The cast base of a machine-tool table has a cable duct, with an opening 46 mm wide and 36 mm high in one end face, and we need a removable cover for it. From the opening's centre, four M5 threads lie at ±36 mm across and ±27 mm up; the flat face runs at least 46 mm up and 50 mm in the other directions. A 1 mm rubber gasket, squeezed to 0.8 mm, goes between cover and base. Flood coolant and chips hit it, nothing leans on it, and 150 are needed a year.

The cover only has to press a gasket evenly and keep coolant out, so a flat plate is enough. I cut it by laser from 2.5 mm DC01 sheet, which needs no tool at 150 a year, and powder coat it against coolant.

The outline is 90 × 72 mm with 6 mm corners. It leaves a sealing land 22 mm wide beside the opening and 18 mm above and below, and stays inside the flat face. Four 5.5 mm holes match the threads. Their centres are 9 mm from the edges, which leaves 6.25 mm of metal outside each hole. The screws are at most 72 mm apart, a short span for this sheet to hold the gasket down.

CAD program (CadQuery, mm):

```python
"""Duct cover. x runs across and y up, with the opening's centre at (210, 50); the face at z = 2.5 lies on the gasket."""

import cadquery as cq


def grid(firsts, seconds):
    return [(a, b) for a in firsts for b in seconds]


def inset(span, by):
    return span[0] + by, span[1] - by


SHEET = 2.5  # thin covers and guards
CLEARANCE = {3: 3.4, 4: 4.5, 5: 5.5, 6: 6.6, 8: 9, 10: 11, 12: 13.5, 16: 17.5}
DUCT_COVER_Y, DUCT_COVER_Z = (165, 255), (14, 86)

DUCT_COVER_SCREWS = grid(inset(DUCT_COVER_Y, 9), inset(DUCT_COVER_Z, 9))
thickness = SHEET

result = (
    cq.Workplane("XY")
    .moveTo(sum(DUCT_COVER_Y) / 2, sum(DUCT_COVER_Z) / 2)
    .rect(DUCT_COVER_Y[1] - DUCT_COVER_Y[0], DUCT_COVER_Z[1] - DUCT_COVER_Z[0])
    .extrude(thickness)
    .edges("|Z")
    .fillet(6)
    .faces(">Z")
    .workplane(origin=(0, 0, thickness))
    .pushPoints(DUCT_COVER_SCREWS)
    .hole(CLEARANCE[5])
)
```
